Ankle mount of a prosthetic foot. Datum: ankle axis, collar top.

Above, a standard receiver needs a male pyramid: 17.5 mm across the top flats, 11.5 tall, faces leaning 15°. A loose ring, bore 27, outside 34 at its foot, 9.5 tall, slides over the collar, ends flush with its top and must be carried from below.

Below, the keel's pad slopes 38° down rearwards and crosses the axis 25.4 down. An M10 × 30 socket screw, square to the pad, meets it 7.1 behind the axis; its head is 16 across, the fillet under it 11.2. It comes from above and behind and pulls 25 kN. The nut's thread ends 22.5 below the pad's top. A 5 mm dowel stands 7 proud, 18 up-slope.

A shell leaves 20 mm to sides and front, 24.5 rearwards. Vertical loads 104 ahead and 53 behind: 2,240 N proof, 4,480 unbroken, 1,330 for two million cycles. Wet. 3,000 yearly.

The ball's load puts 2,240 × 111 mm = 249 N m on the bolted seat. The seat runs 23 mm up-slope from the bolt, so 25 kN resists 575 N m.

The stem is 34 mm in diameter, and flares toward 47 to give that seat within the shell. A 19 mm counterbore in its back takes the screw's head, on a shelf 5 mm thick. Its edge crosses the start of the flare, the most stressed place, so stem and flare meet in a 20 mm radius. I estimate ±280 MPa there in cycling, to be tested; that and the wet call for titanium grade 5.

It is turned from bar; pyramid faces, counterbore and seat are then milled, and it is tumbled. The collar is 26.85 mm, with a shoulder 9.5 mm down to carry the ring. The bolt hole is countersunk to 11.7 mm, clear of the fillet under the head.

CAD program (CadQuery, mm):

```python
"""Pyramid."""

from math import radians, tan
import cadquery as cq

PAD_SLOPE = 38
PAD_THICK = 11.5
PAD_HEIGHT = 106.5  # of its underside, on the pyramid's axis
COLLAR_TOP = 146.5
PYRAMID_HEIGHT = 11.5
PYRAMID_FLATS = 17.5  # at the top
PYRAMID_LEAN = 15
PYRAMID_ROOT, ROOT_LIFT = 3, 0.6  # the faces run out in the neck's rounding, above the collar
CORNER_DIA = 21.4  # of the turned cone that blunts the corners, at the top
CORNER_LEAN = 13
CROWN_ROUND = 2
NECK_ROUND = 2.5
COLLAR_DIA = 27
DOME_HEIGHT = 6
RING_PLAY = 0.15  # off the collar, for retaining compound
SPIGOT_LENGTH = 3.5  # of the ring's foot
RING_SEAT = DOME_HEIGHT + SPIGOT_LENGTH
LEAD_IN = 0.5
EDGE_BREAK = 0.3
STEM_DIA, FOOT_DIA = 34, 47
FOOT_FROM, FOOT_TO, STEM_END = 20, 40, 43.4  # under the collar's top
FOOT_BLEND = 20  # stem and flare meet in this radius, since the counterbore's edge crosses there and every step bends it
SHELF, POCKET_DIA, POCKET_ROUND = 5, 19, 1.5
ROOT_ROUND = 0.5
SEAT_FRONT, SEAT_RELIEF = 23, 1  # the seat ends so far up the slope from the bolt, which then clamps its middle
BOLT_CLEAR = 10.5
HEAD_SINK = 11.7  # the countersink that clears the fillet under the bolt's head, up to 11.2 across in ISO 4762
DOWEL_AT = -18
DOWEL_DEPTH = 8  # of each of its two holes
DOWEL_CLEAR = 5.1  # in the stem, where the bed of epoxy fills the play
PAD = cq.Location((0, 0, PAD_HEIGHT), (1, 0, 0), -PAD_SLOPE)
SEAT = PAD * cq.Location((0, 0, PAD_THICK))
COLLAR = cq.Location((0, 0, COLLAR_TOP))


def seat_plane(frame):
    """The top of the keel's pad, in a piece's own frame."""
    return cq.Plane(frame.inverse * SEAT)


def pyramid_section():
    """The turned half section of pyramid, collar, shoulder and stem. The receiver's clamping force closes through the shoulder."""
    collar, stem, foot = (COLLAR_DIA - RING_PLAY) / 2, STEM_DIA / 2, FOOT_DIA / 2
    neck = CORNER_DIA / 2 - PYRAMID_HEIGHT * tan(radians(CORNER_LEAN))
    section = cq.Sketch().polygon([
        (0, -STEM_END), (foot, -STEM_END), (foot, -FOOT_TO), (stem, -FOOT_FROM),
        (stem, -RING_SEAT - LEAD_IN), (stem - LEAD_IN, -RING_SEAT), (collar, -RING_SEAT),
        (collar, -EDGE_BREAK), (collar - EDGE_BREAK, 0), (neck, 0),
        (CORNER_DIA / 2, PYRAMID_HEIGHT), (0, PYRAMID_HEIGHT), (0, -STEM_END),
    ])
    for corner, radius in (
        ((CORNER_DIA / 2, PYRAMID_HEIGHT, 0), CROWN_ROUND),
        ((neck, 0, 0), NECK_ROUND),
        ((collar, -RING_SEAT, 0), ROOT_ROUND),
        ((stem, -FOOT_FROM, 0), FOOT_BLEND),
    ):
        section = section.reset().vertices(cq.selectors.NearestToPointSelector(corner)).fillet(radius)
    return section.reset()


def head_pocket(seat):
    # The counterbore for the bolt's head, in the seat's frame
    return (
        cq.Workplane(seat)
        .workplane(offset=SHELF)
        .circle(POCKET_DIA / 2)
        .extrude(STEM_DIA)
        .faces("<Z")
        .edges()
        .fillet(POCKET_ROUND)
    )


def make_pyramid():
    """The male pyramid with its collar, and the stem that the bolt clamps onto the pad."""
    root = PYRAMID_FLATS / 2 - (PYRAMID_HEIGHT - ROOT_LIFT) * tan(radians(PYRAMID_LEAN))
    seat = seat_plane(COLLAR)
    pyramid = cq.Workplane("XZ").placeSketch(pyramid_section()).revolve(360, (0, 0, 0), (0, 1, 0))
    pyramid = pyramid.cut(cq.Workplane(seat).rect(4 * FOOT_DIA, 4 * FOOT_DIA).extrude(-2 * FOOT_DIA))

    face = (
        cq.Sketch()
        .polygon([
            (root, ROOT_LIFT), (COLLAR_DIA, ROOT_LIFT), (COLLAR_DIA, PYRAMID_HEIGHT),
            (PYRAMID_FLATS / 2, PYRAMID_HEIGHT), (root, ROOT_LIFT),
        ])
        .vertices("<X")
        .fillet(PYRAMID_ROOT)
        .reset()
    )
    side = cq.Workplane("XZ").placeSketch(face).extrude(COLLAR_DIA, both=True)
    for angle in (0, 90, 180, 270):
        pyramid = pyramid.cut(side.rotate((0, 0, 0), (0, 0, 1), angle))

    pyramid = pyramid.cut(head_pocket(seat))
    pyramid = pyramid.cut(
        cq.Workplane(seat)
        .center(0, -SEAT_FRONT - STEM_DIA / 2)
        .box(FOOT_DIA, STEM_DIA, 2 * SEAT_RELIEF)
    )
    for place, dia, depth in ((0, BOLT_CLEAR, SHELF + 1), (DOWEL_AT, DOWEL_CLEAR, DOWEL_DEPTH)):
        pyramid = (
            pyramid.copyWorkplane(cq.Workplane(seat))
            .transformed(rotate=(180, 0, 0))
            .pushPoints([(0, -place)])
            .cskHole(dia, dia + 2 * EDGE_BREAK, 90, depth)
        )
    return (
        pyramid.copyWorkplane(cq.Workplane(seat).workplane(offset=SHELF))
        .pushPoints([(0, 0)])
        .cskHole(BOLT_CLEAR, HEAD_SINK, 90, SHELF)
    )


result = make_pyramid()
```
